Please design the open chassis of an 8 kg robotic mower. It carries everything and keeps water off the electronics. Datum: ground under the rear axle's middle; x forward, y left, z up, in mm.

- Wheel drives: axis x 0, z 95; flanges at y ±116 with 39.9 spigots, screws at ±21; 36 mm motors reach in to y ±20.
- Cutting head: axis x 155; guide bushings 12 x 35 at y ±56, flange tops z 121.7; bellows brim 170 across against z 101, clamp screws on a 179 circle. The height screw, 67 across, has its lower end at z 108 and needs a rest under it until its dial is fitted.
- Caster: 8 mm stem at x 312, in 10 mm bushes at z 92 and 116; knocks of 200 N at z 35.
- Battery 72 x 104 x 27, centred at x -77, from below; its socket, 10 x 20, above it at x -110; hatch face z 64.
- Lid face z 131, with a soft seal.
- Boards at z 108 (rear) and 132 (front); charge contacts x 319, y ±22, z 101.
- Shell: floats on the lid; at a bump its notches meet stops at x 164 that reach out to y ±137.

One hand carries the mower by the tail. 30,000 a year.

The part needs many accurate seats, stiffness and no rust, so it is injection moulded in PP-GF30 with 3.5 mm walls. The floor steps from z 64 at the battery and motors up to z 101 over the cutting head.

A slide on each side forms the motor collar. The bay leaves 16 mm at each end of the pack for a finger, and eight ribs centre the pack.

The caster's tower has four 2.6 mm ribs above the floor and four below, because a knock at z 35 tries to tip it. Two more towers take the head's bushings.

A second wall hangs from the rim, outside the first. At the tail it forms a grip pocket 100 mm wide and about 25 deep. Carrying 78 N at its outer edge bends the 3 mm left under the seal's groove with 78 x 26 / 150 = 14 MPa, even without help from the end walls.

The rim has a groove 4.5 mm wide and 3 deep for the seal.

The part in FreeCAD (millimetres):

```python
"""Tub."""

import math
import FreeCAD as App
import Part
from FreeCAD import Vector

WALL = 3.5
DRAFT = 1  # degrees, walls
RIB_DRAFT = 0.6  # degrees, ribs, bosses and the second wall; screw holes are straight
INSIDE_R, OUTSIDE_R = WALL / 2, 4  # where two walls meet
ST35 = (2.8, 3.9, 8)
ST29 = (2.3, 3.3, 7)
AXLE_Z = 95  # the rear axle's height: the tyre's radius over its lugs
DIAL_X = 155
BUMP_STOP = (164, 137, 3.4)  # the rib that stops the shell: x, y of its edge, thickness
TUB_PLAN, TUB_CORNER = [(-138, 84), (-114, 108), (232, 108), (330, 42)], 18
TUB_LEAN = 1.5
SUMP_Z = 64
FLOOR_Z = 101
RIM_Z = 131
TUB_FLOOR = [(-160, SUMP_Z), (34, SUMP_Z), (46, FLOOR_Z), (350, FLOOR_Z)]
RIM_W, GROOVE = 14, (-0.5, 4, 3)  # the groove's inner side, outer side and depth
OUTER_HEM = [(-170, 70), (-46, 70), (-42, RIM_Z - WALL), (42, RIM_Z - WALL), (47, 50), (222, 50), (322, RIM_Z - WALL), (360, RIM_Z - WALL)]  # lower edge of the second wall
GRIP = (-166, 50, 104)  # carrying grip: its back, half the width of its pocket, its lower edge
LID_SCREWS = [(-147.5, 58), (-60, 117.5), (45, 117.5), (135, 117.5), (222, 117.5), (309, 67.6)]
BAY_X, BAY_Y, BAY_Z = (-116, -38), 68, 96  # 16 of room for a finger at each end of the pack
PACK = (72, 104, 27)  # 5 cells 18650 and their protection board
PACK_SOCKET = (-110, 0)
PACK_GUIDES, PACK_PLAY = (26, 36), 0.1  # ribs that centre the pack: x and y from its middle
HATCH_SCREW_OUT, HATCH_SCREW_PITCH = 14, 50  # from the bay, and along its short sides
CABLE_COMBS = [(70, 88), (142, 94), (215, 82)]
MOUNT_Y = 116
MOUNT_SCREW = 21
COLLAR_D = 40
GEARMOTOR_D = 36
CRADLE_Y = 45
CUT_RANGE = (20, 60)
DISC_TOP = 8
GUARD_Z = DISC_TOP + 2
GUARD_TOP = GUARD_Z + WALL
CUP_Z = (GUARD_TOP + 1.2, 100)
ROD_Y = 56
ROD_L = 90
ROD_SEAT = 3
ROD_Z = CUP_Z[0] + 0.5
BUSHING, BUSHING_FLANGE, BUSHING_PITCH = (12, 35), (28, 18, 5), 20  # outside, length; long, wide, thick; its two screws
OVERRUN = 0.5  # past each end of the head's travel
BUSHING_TOP = CUT_RANGE[0] + ROD_Z + ROD_L - ROD_SEAT - OVERRUN
HEAD_OPENING = 54.5
CLAMP_SCREW_R = 89.5
CLAMP_SCREWS = 8
THREAD_R = 33.5
SCREW_Z = (108, 173.5)
CASTER_X = 312
FORK_TOP = 91
STEM_D = 8
CASTER_TOWER = (FORK_TOP + 1, 116)
TOWER_RIBS, TOWER_RIB_THICK = (0, 145, 180, 215), 2.6  # degrees; above and below the tub's floor, they take the knock when the caster meets an edge
CONTACT_AT = (319, 22)
CONTACT_PEG = -8
CONTACT_BEND = (16, 4, 80)
STUD, STUD_SEAL = (3, 12), (6.6, 1.2)  # an M3 stud takes the current through the floor; the recess for its O-ring 3 x 1.5
MAIN_Z = 108
MAIN_SCREWS = [(-97, 48), (-46, 58), (15, 12)]
FRONT_Z = 132
FRONT_SCREWS = [(294, 38)]


def slope(degrees):
    return math.tan(math.radians(degrees))


def polar(r, degrees, centre=(0, 0)):
    return centre[0] + r * math.cos(math.radians(degrees)), centre[1] + r * math.sin(math.radians(degrees))


def pairs(points):
    """Each point and its mirror image on the right side."""
    return [(x, side * y) for x, y in points for side in (1, -1)]


def both(half):
    """The whole outline, counter-clockwise, from its left half."""
    return [(x, -y) for x, y in half] + list(half)[::-1]


def grown(points, by):
    """A counter-clockwise polygon with its sides moved outward."""
    corners = [Vector(*p) for p in points]
    normals = [(b - a).normalize().cross(Vector(0, 0, 1)) for a, b in zip(corners, corners[1:] + corners[:1])]
    return [tuple(p + (m + n) * (by / (1 + m.dot(n))))[:2] for p, m, n in zip(corners, normals[-1:] + normals, normals)]


def outline(points, z, by=0, radius=0):
    """A convex polygon at height z, moved outward by `by`, with round corners that stay concentric."""
    corners = [Vector(x, y, z) for x, y in grown(points, by)]
    if not radius:
        return Part.makePolygon(corners + corners[:1])
    r = radius + by
    arcs = []
    for a, b, c in zip(corners[-1:] + corners, corners, corners[1:] + corners[:1]):
        back, on = (a - b).normalize(), (c - b).normalize()
        half = back.getAngle(on) / 2
        reach = r / math.tan(half)
        arcs.append((b + back * reach, b + (back + on).normalize() * (r / math.sin(half) - r), b + on * reach))
    edges = []
    for (start, middle, end), following in zip(arcs, arcs[1:] + arcs[:1]):
        edges.append(Part.Arc(start, middle, end).toShape())
        edges.append(Part.LineSegment(end, following[0]).toShape())
    return Part.Wire(edges)


def block(points, z0, z1, by=0, lean=DRAFT, radius=0):
    """An outline drawn from z0 to z1; its sides lean in on the way."""
    steps = (z0, by), (z1, by - abs(z1 - z0) * slope(lean))
    return Part.makeLoft([outline(points, z, b, radius) for z, b in steps], True, True)


def oblong(x0, x1, y0, y1):
    return [(x0, y0), (x1, y0), (x1, y1), (x0, y1)]


def peg(at, z0, z1, d, lean=RIB_DRAFT, on=App.Placement()):
    """A boss or a cored hole, d across at z0 and drafted toward z1."""
    base = on.multVec(Vector(at[0], at[1], z0))
    along = on.Rotation.multVec(Vector(0, 0, math.copysign(1, z1 - z0)))
    h = abs(z1 - z0)
    return Part.makeCone(d / 2, d / 2 - h * slope(lean), h, base, along) if lean else Part.makeCylinder(d / 2, h, base, along)


def bore(at, z0, z1, d, on=App.Placement()):
    return peg(at, z0, z1, d, 0, on)


def rib(a, b, z0, z1, thick=2):
    """A drafted rib from a to b, with its root at z0."""
    a, b = Vector(*a), Vector(*b)
    side = (b - a).normalize().cross(Vector(0, 0, thick / 2))
    return block([tuple(p)[:2] for p in (a + side, b + side, b - side, a - side)], z0, z1, lean=RIB_DRAFT)


def across(points, y0=-200, y1=200):
    """A side view (x, z) drawn through the width."""
    corners = [Vector(x, y0, z) for x, z in points]
    return Part.Face(Part.makePolygon(corners + corners[:1])).extrude(Vector(0, y1 - y0, 0))


def under(line, by=0):
    """All that lies below a side view's broken line, or `by` above it."""
    return across(grown([(line[0][0], -20), (line[-1][0], -20), *line[::-1]], by))


def ridges(body, where, inside=False):
    """The outside edges, or the inside corners, whose middle passes where(x, |y|, z)."""
    found = []
    for edge in body.Edges:
        p = edge.discretize(3)[1]
        if not where(p.x, abs(p.y), p.z):
            continue
        faces = body.ancestorsOfType(edge, Part.Face)
        if len(faces) == 2:
            a, b = (f.normalAt(*f.Surface.parameter(p)) for f in faces)
            if math.degrees(a.getAngle(b)) > 15 and body.isInside(p + (a - b).normalize() * 0.3, 1e-6, True) == inside:
                found.append(edge)
    return found


def valleys(body, *levels):
    """The inside corners that run at these heights."""
    return ridges(body, lambda x, y, z: any(abs(z - h) < 0.01 for h in levels), True)


def crowned(body, radius):
    """The body with its top edge rounded."""
    top = max(e.CenterOfMass.z for e in body.Edges)
    return body.makeFillet(radius, [e for e in body.Edges if e.CenterOfMass.z > top - 0.001])


def tub_outline(z0, z1, by, lean=DRAFT):
    return block(both(TUB_PLAN), z0, z1, by, lean, TUB_CORNER)


def fold_radius(inset):
    """The radius of a fold, at this depth in the wall."""
    return OUTSIDE_R + (INSIDE_R - OUTSIDE_R) * inset / WALL


def tub_body(inset=0):
    body = tub_outline(RIM_Z + inset, SUMP_Z - 5, inset * (slope(TUB_LEAN) - 1), TUB_LEAN).cut(under(TUB_FLOOR, inset))
    for (x, _), radius in zip(TUB_FLOOR[1:3], (WALL + 5 - inset, INSIDE_R + inset)):  # the step in the floor
        body = body.makeFillet(radius, [e for e in body.Edges if abs(e.CenterOfMass.x - x) < 4 and e.BoundBox.XLength < 0.1 and e.BoundBox.ZLength < 0.1])
    return body.makeFillet(fold_radius(inset), ridges(body, lambda x, y, z: z < FLOOR_Z + inset + 1))


def side_plane(side):
    """Looks outward along the rear axle."""
    return App.Placement(Vector(0, 0, AXLE_Z), App.Rotation(Vector(1, 0, 0), -90 * side))


def mount_screws():
    return [(sx * MOUNT_SCREW, sy * MOUNT_SCREW) for sx in (1, -1) for sy in (1, -1)]


def spindle_circle(r, count, start):
    return [polar(r, start + 360 * k / count, (DIAL_X, 0)) for k in range(count)]


def clamp_screws():
    return spindle_circle(CLAMP_SCREW_R, CLAMP_SCREWS, 180 / CLAMP_SCREWS)


def bushing_screws():
    return pairs([(DIAL_X + side * BUSHING_PITCH / 2, ROD_Y) for side in (1, -1)])


def bay(z0, z1, by):
    return block(oblong(*BAY_X, -BAY_Y, BAY_Y), z0, z1, by, TUB_LEAN, 4)


def pack_guides():
    """Eight ribs with long lead-ins centre the pack to 0.2 before its contacts arrive."""
    middle, (a, b), (x, y) = sum(BAY_X) / 2, (size / 2 + PACK_PLAY for size in PACK[:2]), PACK_GUIDES
    ends = [((middle + s * a, t * y), (middle + s * (a + 4), t * y)) for s in (1, -1) for t in (1, -1)] + [((middle + s * x, t * b), (middle + s * x, t * (BAY_Y + 1))) for s in (1, -1) for t in (1, -1)]
    funnel = block(oblong(middle - a, middle + a, -b, b), SUMP_Z + 1, SUMP_Z + 16, 3.5, 15)
    return [rib(p, q, BAY_Z + 1, SUMP_Z + 2).cut(funnel) for p, q in ends]


def hatch_screws():
    middle, half = sum(BAY_X) / 2, HATCH_SCREW_PITCH / 2
    return pairs([(middle + dx, BAY_Y + HATCH_SCREW_OUT) for dx in (-half, half)]) + [(BAY_X[0] - HATCH_SCREW_OUT, 0), (BAY_X[1] + HATCH_SCREW_OUT, 0)]


def contact_backing(y):
    """A rib on the nose, against which the station pushes a contact's leg."""
    x, r, angle = CONTACT_BEND
    foot = polar(r - 0.1, angle - 90, (CONTACT_AT[0] + x, FLOOR_Z + r))
    tip = polar(25, angle, foot)
    return rib((CONTACT_AT[0], y), (tip[0] + 1, y), tip[1], foot[1], 2.6).common(across([(CONTACT_AT[0], foot[1]), foot, tip, (CONTACT_AT[0], tip[1])]))


deck, sump, seat = FLOOR_Z + WALL, SUMP_Z + WALL, BUSHING_TOP - BUSHING_FLANGE[2]
axis, tower, rods = (DIAL_X, 0), (CASTER_X, 0), pairs([(DIAL_X, ROD_Y)])
sides = [side_plane(1), side_plane(-1)]
room = tub_body(WALL / 2)
(back, half, hem), (stop_x, stop_y, stop_thick) = GRIP, BUMP_STOP
# Blind holes from below: place, face, screw
from_below = [(p, SUMP_Z, ST35) for p in hatch_screws()] + [(p, FLOOR_Z, ST35) for p in clamp_screws()]
# Board posts: place, foot, top. The two tall ones between the motors are cored from below.
posts = [(p, BAY_Z + WALL, MAIN_Z) for p in pairs(MAIN_SCREWS[:2])] + [(p, deck, FRONT_Z) for p in pairs(FRONT_SCREWS)]
tall = pairs(MAIN_SCREWS[2:])

# Second wall, which forms the carrying grip at the tail. Its lowest edge, z 50, lies above the blades at most cutting heights: the head's own guard shields them
tub = tub_outline(RIM_Z, SUMP_Z - 20, RIM_W, RIB_DRAFT).fuse(block(oblong(back, TUB_PLAN[0][0], -half - WALL, half + WALL), RIM_Z, hem, lean=RIB_DRAFT, radius=9)).removeSplitter()
hollows = tub_outline(RIM_Z - WALL, SUMP_Z - 20, RIM_W - WALL, -RIB_DRAFT), block(oblong(back + WALL, TUB_PLAN[0][0] + 9, -half, half), RIM_Z - WALL, SUMP_Z, lean=-RIB_DRAFT, radius=5.5)
tub = tub.cut([*(crowned(h, INSIDE_R) for h in hollows), under(OUTER_HEM)]).removeSplitter()
tub = tub.fuse([rib((stop_x, side * (TUB_PLAN[1][1] + RIM_W - 1.5)), (stop_x, side * stop_y), RIM_Z, FLOOR_Z - 10, stop_thick) for side in (1, -1)]).removeSplitter()  # the shell's stops
tub = tub.makeFillet(INSIDE_R, ridges(tub, lambda x, y, z: abs(x - stop_x) < stop_thick and y < stop_y - 5 and FLOOR_Z < z < RIM_Z - 10, True))

# Inner wall, rim with the seal's groove, and bosses for the lid's screws
inner_wall = tub_body().fuse(tub_outline(RIM_Z, RIM_Z - 6, GROOVE[1] + 2.5)).removeSplitter()
inner_wall = inner_wall.makeFillet(INSIDE_R, valleys(inner_wall, RIM_Z - 6))
tub = tub.fuse([inner_wall, *(peg(p, RIM_Z, RIM_Z - 13, ST35[2]) for p in pairs(LID_SCREWS)), *(contact_backing(y) for _, y in pairs([CONTACT_AT]))]).removeSplitter()
groove = tub_outline(RIM_Z, RIM_Z - GROOVE[2], GROOVE[1]).cut(tub_outline(RIM_Z, RIM_Z - GROOVE[2], GROOVE[0], -DRAFT))
groove = groove.makeFillet(0.6, [e for e in groove.Edges if abs(e.CenterOfMass.z - (RIM_Z - GROOVE[2])) < 0.001])
tub = tub.cut([tub_body(WALL), groove]).removeSplitter()

# Battery bay, collar round the cutting head, caster tower, motor collars
tub = tub.fuse([crowned(bay(SUMP_Z + 1, BAY_Z + WALL, WALL), OUTSIDE_R), peg(axis, deck - 1, deck + 5, 2 * HEAD_OPENING + 6), *(peg(tower, deck - 1, z, STEM_D + 9) for z in CASTER_TOWER)]).removeSplitter()
tub = tub.makeFillet(INSIDE_R, valleys(tub, sump, FLOOR_Z, deck))
tub = tub.fuse([peg((0, 0), 100, MOUNT_Y, COLLAR_D + 8.4, on=s).cut(room) for s in sides]).removeSplitter()
tub = tub.makeFillet(INSIDE_R, ridges(tub, lambda x, y, z: y > 100 and math.hypot(x, z - AXLE_Z) < COLLAR_D / 2 + 5, True))
tub = tub.fuse([peg(p, 100, MOUNT_Y, ST35[2] + 0.4, on=s).cut(room) for s in sides for p in mount_screws()]).removeSplitter()

# Ribs: round the collar, under the motors, across the floor
ribs = [rib(a, b, deck - 1, deck + 9) for a, b in zip(spindle_circle(HEAD_OPENING + 1, 6, 30), spindle_circle(HEAD_OPENING + 64, 6, 30))]
ribs += [rib((-26, y), (26, y), sump - 1, AXLE_Z - 8, 2.4).cut(bore((0, 0), -100, 100, GEARMOTOR_D + 0.6, sides[0])) for y in (CRADLE_Y, -CRADLE_Y)]
ribs += [rib(tower, polar(60, a, tower), deck - 1, deck + 6, TOWER_RIB_THICK) for a in TOWER_RIBS]
ribs += [rib((x, -110), (x, 110), deck - 1, deck + 7) for x in (58, 252)]
ribs += [rib((x, -110), (x, 110), sump - 1, sump + 8) for x in (BAY_X[1] + HATCH_SCREW_OUT, 28)]
tub = tub.fuse([r.common(room) for r in ribs]).removeSplitter()
tub = tub.fuse([rib(tower, polar(45 if a else 15, a, tower), FLOOR_Z + 1, FLOOR_Z - 5, TOWER_RIB_THICK) for a in TOWER_RIBS]).removeSplitter()
tub = tub.fuse([rib((x - 4, y + dy), (x + 4, y + dy), deck - 1, deck + 20) for x, y in pairs(CABLE_COMBS) for dy in (-3.8, 3.8)]).removeSplitter()
tub = tub.fuse(
    [peg(p, z + 2, z + 13, size[2]) for p, z, size in from_below]
    + [peg(p, foot - 1, top, ST29[2]) for p, foot, top in posts]
    + [peg(p, sump - 1, MAIN_Z, ST29[2] + 1.4, DRAFT) for p in tall]
    + [peg(p, FLOOR_Z + 1, FLOOR_Z - 2, 3, 0) for p in pairs([(CONTACT_AT[0] + CONTACT_PEG, CONTACT_AT[1])])]
).removeSplitter()

# Openings
tub = tub.cut([crowned(bay(SUMP_Z, BAY_Z, 0), INSIDE_R), peg(axis, FLOOR_Z, deck + 10, 2 * HEAD_OPENING, -DRAFT), *(peg((0, 0), MOUNT_Y, 100, COLLAR_D + 0.1, 0.5, s) for s in sides)]).removeSplitter()
tub = tub.cut(
    [bore(tower, *CASTER_TOWER, STEM_D + 2), block(oblong(PACK_SOCKET[0] - 5, PACK_SOCKET[0] + 5, -10, 10), BAY_Z - 2, BAY_Z + 4, lean=0)]
    + [bore(p, FLOOR_Z, deck, STUD[0] + 0.2) for p in pairs([CONTACT_AT])]
    + [bore(p, FLOOR_Z, FLOOR_Z + STUD_SEAL[1], STUD_SEAL[0]) for p in pairs([CONTACT_AT])]
).removeSplitter()
tub = tub.fuse(pack_guides()).removeSplitter()

# Towers for the bushings. Height screw and nut stand on their two tongues until the dial draws them up.
tub = tub.fuse(
    [peg(p, FLOOR_Z, seat, BUSHING[0] + 5.6) for p in rods]
    + [peg(p, FLOOR_Z, seat, ST29[2]) for p in bushing_screws()]
    + [rib((DIAL_X, side * (THREAD_R - 3)), (DIAL_X, side * (ROD_Y - BUSHING[0] / 2)), FLOOR_Z, SCREW_Z[0] - OVERRUN, 3) for side in (1, -1)]
).removeSplitter()
tub = tub.cut([peg(p, FLOOR_Z, seat, BUSHING[0] + 0.2, -0.5) for p in rods] + [bore(p, seat, FLOOR_Z + 3, ST29[0]) for p in bushing_screws()]).removeSplitter()
tub = tub.cut(
    [bore(p, z, z + 11, size[0]) for p, z, size in from_below]
    + [bore(p, foot, top, ST29[0]) for p, foot, top in posts]
    + [bore(p, RIM_Z, RIM_Z - 11, ST35[0]) for p in pairs(LID_SCREWS)]
    + [bore(p, MAIN_Z, MAIN_Z - 9.5, ST29[0]) for p in tall]
    + [peg(p, SUMP_Z, MAIN_Z - 12, 4.8, DRAFT) for p in tall]
    + [bore(p, MOUNT_Y, MOUNT_Y - 10.2, ST35[0], s) for s in sides for p in mount_screws()]
).removeSplitter()

result = tub
Part.show(result)
```
